A levelling crank turns on a fixed 35 mm shaft; you design the housing between them. Datum: a plane square to the shaft, counting forward. A forearm turns 3 mm behind it.

- Two sealed bearings, 35 x 55 x 10, go anywhere between 3 and 56 mm, put in from the front. A 41 mm sleeve on the shaft reaches the rear one from behind.
- The crank's web fills 32 to 57 mm. It is bored 66 mm and has four M5 threads on a 77 mm circle, the first at 60°.
- Rods pull on the crank in the planes at 20 mm (3.2 kN) and 69 mm (2.1 kN), twice that in a power cut.
- In front, a cap with a 66.2 mm bore covers 57 to 69 mm and must seal with a 62 x 2 O-ring.

Washed down. 100 a year.

The front rod pulls beyond both bearings, so I set them as far apart as the room allows, with centres at 8 and 51 mm. That rod alone then loads the front bearing with 2.1 x 61 / 43 = 3.0 kN. With the front bearing's centre at 34 mm it would be 4.9 kN.

The hub is a 66 mm sleeve, 68.5 mm long, turned from 6061-T6. Its wall is 5.5 mm over the bearings and 4 mm at the retaining ring's groove.

A flange of 88 x 6 mm bears on the web's rear face and takes the four M5 screws. In front of it the sleeve is 65.96 mm and centres the crank.

The nose runs on into the cap. Its O-ring groove is 63 mm at the bottom, which squeezes the 2 mm cord by 20%. At the rear the bore closes to 42 mm, a 0.5 mm gap round the sleeve that holds off spray.

The model, in build123d:

```python
"""Crank hub. Holds the crank's bearings; its nose carries the cap's O-ring."""

import math
from build123d import *

CLEAR = {4: 4.5, 5: 5.5, 6: 6.6, 8: 9, 10: 11}  # ISO 273 medium
PILOT_PLAY = 0.04  # comes off each spigot
EDGE = 0.5  # usual chamfer
LEAD_IN = 1
ELBOW_BEARING = (35, 55, 10)
ELBOW_CLIP = (58, 2.15, 2, 6.8, 5, 8)  # DIN 472 55 x 2: groove, its width, ring, lug, back, gap
COVER_PLAY = 0.2
SEAT_TIGHT = 0.02  # bearing seats are N7
LIP = 3
SHIELD_GAP = 0.5
ELBOW_LIP_D, ELBOW_RING_D, ELBOW_SPACER = 50, 41, 16
CAP_GROOVE = (1.6, 2.65)  # depth, from the cap's bore, and width, for the cap's O-ring
FITTING_W = 52  # along the pivot
CRANK_T, CRANK_BACK = 25, 32  # the web, and the hub behind it, where the short rod runs
CRANK_HUB_D, CRANK_FLANGE_D, CRANK_FLANGE_T, CRANK_PCD, CRANK_SCREWS, CRANK_SCREW_ANGLE = 66, 88, 6, 77, 4, 60
CRANK_GROOVE_AT = 4  # from the crank's front face
CRANK_NOSE = 12  # the cap's depth in front of the crank; the hub ends EDGE short of it


def polar(radius, angle):
    return radius * math.cos(math.radians(angle)), radius * math.sin(math.radians(angle))


def ring_of(pcd, count, first=0):
    return [polar(pcd / 2, first + k * 360 / count) for k in range(count)]


ELBOW_GAP_D = ELBOW_RING_D + 2 * SHIELD_GAP
CRANK_FACE = CRANK_BACK + CRANK_T  # the crank's front face, from the datum
CRANK_SPACER = ELBOW_SPACER + CRANK_FACE + CRANK_NOSE - FITTING_W
CRANK_STACK, CRANK_HUB_L = 2 * ELBOW_BEARING[2] + CRANK_SPACER, CRANK_FACE + CRANK_NOSE - EDGE
CRANK_HUB_HOLES = ring_of(CRANK_PCD, CRANK_SCREWS, CRANK_SCREW_ANGLE)


def half_section(*corners):
    """Half of a turned section. A corner is (diameter, z) or (diameter, z, chamfer)."""
    points = [Vector(c[0] / 2, c[1]) for c in corners]
    outline = []
    for k, (corner, point) in enumerate(zip(corners, points)):
        neighbours = points[k - 1], points[(k + 1) % len(points)]
        outline += [point + (other - point).normalized() * corner[2] for other in neighbours] if len(corner) > 2 else [point]
    with BuildSketch(Plane.XZ) as section:
        with BuildLine():
            Polyline(*outline, close=True)
        make_face()
    return section.sketch


def bearing_seat(bearing, lip_d, stack, clip, length=FITTING_W, gap_d=None):
    """The bore of a bearing pair: shoulder at z = 0, circlip groove, lead-in at the far face. gap_d: the shoulder runs on inward as a shield."""
    d, top, groove = bearing[1] - SEAT_TIGHT, LIP + stack, clip[0]
    mouth = [(gap_d, 0), (gap_d, LIP - SHIELD_GAP), (lip_d, LIP - SHIELD_GAP)] if gap_d else [(lip_d, 0)]
    with BuildPart() as seat:
        revolve(half_section((0, 0), *mouth, (lip_d, LIP), (d, LIP), (d, top), (groove, top), (groove, top + clip[1]), (d, top + clip[1]),
                             (d, length - EDGE), (d + 2 * EDGE, length), (0, length)), axis=Axis.Z)
    return seat.part


CRANK_GROOVE_D, CRANK_GROOVE = CRANK_HUB_D + COVER_PLAY - 2 * CAP_GROOVE[0], (CRANK_FACE + CRANK_GROOVE_AT, CRANK_FACE + CRANK_GROOVE_AT + CAP_GROOVE[1])

pilot, web, (near, far) = CRANK_HUB_D - PILOT_PLAY, CRANK_BACK, CRANK_GROOVE
with BuildPart() as hub:
    revolve(half_section((0, 0), (CRANK_HUB_D, 0, LEAD_IN), (CRANK_HUB_D, web - CRANK_FLANGE_T), (CRANK_FLANGE_D, web - CRANK_FLANGE_T, EDGE), (CRANK_FLANGE_D, web, EDGE),
                         (pilot, web), (pilot, near), (CRANK_GROOVE_D, near), (CRANK_GROOVE_D, far), (pilot, far), (pilot, CRANK_HUB_L, LEAD_IN), (0, CRANK_HUB_L)), axis=Axis.Z)
    add(bearing_seat(ELBOW_BEARING, ELBOW_LIP_D, CRANK_STACK, ELBOW_CLIP, CRANK_HUB_L, ELBOW_GAP_D), mode=Mode.SUBTRACT)
    with Locations(*CRANK_HUB_HOLES):
        Hole(CLEAR[5] / 2)

result = hub.part
```
